At the back of a robot's elbow, a removable plate carries the belt drive of the forearm's roll. Positions are x across and y up from the elbow axis. The housing's rear face is 110 mm wide, from y 23 to 190, with M5 threads at (±38, 172), (±30, 36) and (±43, 140) and 5 mm dowels at (±43, 124). The first four screws also hold an outer cover. A hollow shaft runs at (0, 120) in a 25 x 37 x 7 bearing and must line up with a reducer ahead. The motor's slide hangs on two M5, 31 mm either side of (-10, 76), and needs 1.5 mm of belt adjustment each way; its pulley is 32 mm across. Snap-in sockets for 2 mm sheet need openings of 14 x 10 at (±9.5, 164) and 10 x 8 at (±15, 149). A cable bridge needs M4 at (±31, 120), a shaft guard M3 at (±27, 133). Belt pull peaks at 134 N; 200 a year.

The plate has to bring a bearing back to the same place each time it is refitted. It is laser cut from 10 mm 6061; then bearing seat, slots, dowel hole and socket pocket are milled in one set-up, so they agree with each other.

The thickness follows from the bearing: its 7 mm width sits in a seat 8 deep, and a 2 mm lip with a 34 mm hole remains behind it. One dowel hole is round, the other a slot pointing to it, so the pair locates the plate without jamming.

The motor's slide hangs on two upright slots, 6 mm wide with 3 mm between end centres, which give the belt adjustment. A 40 mm hole lets the pulley through.

The sockets only snap into 2 mm, so a 48 × 30 mm pocket thins the plate there from the inside. Two screws of its own hold the plate while the cover is off. An M5 thread takes an earth lug.

CAD program (CadQuery, mm):

```python
"""Roll motor plate."""

import math
import cadquery as cq

A3 = 120
PRESS = 0.02  # interference of the bearing's outer ring in its seat
DOWEL_SLOT = 2  # the second dowel of a pair stands in a slot that points to the first, and is so much longer than wide
CLEAR = {3: 3.4, 4: 4.5, 5: 5.5, 6: 6.6, 8: 9, 10: 11, 12: 13.5}


def seat(d, mouth, floor, lead=0.5):
    """A bore along z, with a lead-in chamfer at its mouth."""
    return (
        cq.Workplane("XZ")
        .polyline([
            (0, mouth),
            (d / 2 + lead, mouth),
            (d / 2, mouth + math.copysign(lead, floor - mouth)),
            (d / 2, floor),
            (0, floor),
        ])
        .close()
        .revolve(360, (0, 0), (0, 1))
    )


BELT_PITCH = 3


def pitch_radius(teeth):
    return teeth * BELT_PITCH / (2 * math.pi)


def belt_centres(teeth, n1, n2):
    b = BELT_PITCH * (teeth - (n1 + n2) / 2)
    return (b + math.sqrt(b * b - 8 * (pitch_radius(n1) - pitch_radius(n2)) ** 2)) / 4


POWER_CUT = (14, 10)
ENCODER_CUT = (10, 8)
PLUG_PANEL = 2
REAR_SPOTS = [(-38, 172), (38, 172), (-30, 36), (30, 36)]
REAR_PLATE_SPOTS = [(-43, 140), (43, 140)]  # hold the motor plate when the cover is off
REAR_DOWEL_SPOTS = [(-43, 124), (43, 124)]  # line the plate's bearing up with the reducer
REAR_DOWEL_D, REAR_DOWEL_DEPTH = 5, 6
REAR_W, REAR_LOW, REAR_HIGH, REAR_R, REAR_PLATE_T = 110, 23, 190, 24, 10
J4_TEETH, J4_BELT = (30, 45), 68
J4_CENTRES, J4_MOTOR_X = belt_centres(J4_BELT, *J4_TEETH), -10
J4_MOTOR = (J4_MOTOR_X, A3 - math.sqrt(J4_CENTRES ** 2 - J4_MOTOR_X ** 2))
J4_BEARING, J4_BEARING_SEAT, REAR_PLATE_BORE = (25, 37, 7), 8, 34
PULLEY_HOLE_D, PLUG_POCKET, PLUG_POCKET_Y, BRIDGE_X = 40, (48, 30), 157, 31
POWER_SPOTS, ENCODER_SPOTS = [(9.5, 164), (-9.5, 164)], [(15, 149), (-15, 149)]  # middles of the sockets' openings
BRIDGE_SPOTS = [(-BRIDGE_X, A3), (BRIDGE_X, A3)]
EARTH_SPOT = (30, 100)
SHAFT_GUARD_SPOTS = [(-27, A3 + 13), (27, A3 + 13)]
SLIDE_EAR = 31
SLIDE_SLOT = 6
SLIDE_TRAVEL = 3
SLIDE_SPOTS = [(J4_MOTOR[0] + way * SLIDE_EAR, J4_MOTOR[1]) for way in (-1, 1)]


def rounded_block(width, height, radius, thickness, spot):
    """A block that stands on z = 0, with rounded upright edges."""
    return (
        cq.Workplane("XY")
        .rect(width, height)
        .extrude(thickness)
        .edges("|Z")
        .fillet(radius)
        .translate((*spot, 0))
    )


blank = rounded_block(REAR_W, REAR_HIGH - REAR_LOW, REAR_R, REAR_PLATE_T, (0, (REAR_LOW + REAR_HIGH) / 2))
for spots, cut in ((POWER_SPOTS, POWER_CUT), (ENCODER_SPOTS, ENCODER_CUT)):
    for spot in spots:
        blank = blank.cut(rounded_block(*cut, 1, REAR_PLATE_T, spot))

plate = (
    blank
    .pushPoints([J4_MOTOR]).circle(PULLEY_HOLE_D / 2).cutBlind(REAR_PLATE_T)
    .pushPoints([(0, A3)]).circle(REAR_PLATE_BORE / 2).cutBlind(REAR_PLATE_T)
    .cut(seat(J4_BEARING[1] - PRESS, 0, J4_BEARING_SEAT).translate((0, A3, 0)))
    # thins the plate for the sockets' barbs
    .cut(rounded_block(*PLUG_POCKET, 6, REAR_PLATE_T - PLUG_PANEL, (0, PLUG_POCKET_Y)))
    .pushPoints(SLIDE_SPOTS).slot2D(SLIDE_TRAVEL + SLIDE_SLOT, SLIDE_SLOT, 90).cutBlind(REAR_PLATE_T)
)

# screw holes and threads
plate = (
    plate
    .pushPoints(REAR_SPOTS + REAR_PLATE_SPOTS).circle(CLEAR[5] / 2).cutBlind(REAR_PLATE_T)
    .pushPoints(BRIDGE_SPOTS).circle(4 / 2).cutBlind(REAR_PLATE_T)
    .pushPoints([EARTH_SPOT]).circle(5 / 2).cutBlind(REAR_PLATE_T)
    .pushPoints(SHAFT_GUARD_SPOTS).circle(3 / 2).cutBlind(REAR_PLATE_T)
)

# dowels: a reamed hole with its deeper drilled core, and a slot
plate = (
    plate
    .pushPoints(REAR_DOWEL_SPOTS[:1]).circle(REAR_DOWEL_D / 2).cutBlind(REAR_DOWEL_DEPTH)
    .pushPoints(REAR_DOWEL_SPOTS[:1]).circle((REAR_DOWEL_D - 0.2) / 2).cutBlind(REAR_DOWEL_DEPTH + 2)
    .pushPoints(REAR_DOWEL_SPOTS[1:]).slot2D(DOWEL_SLOT + REAR_DOWEL_D, REAR_DOWEL_D).cutBlind(REAR_DOWEL_DEPTH)
)

result = plate
```
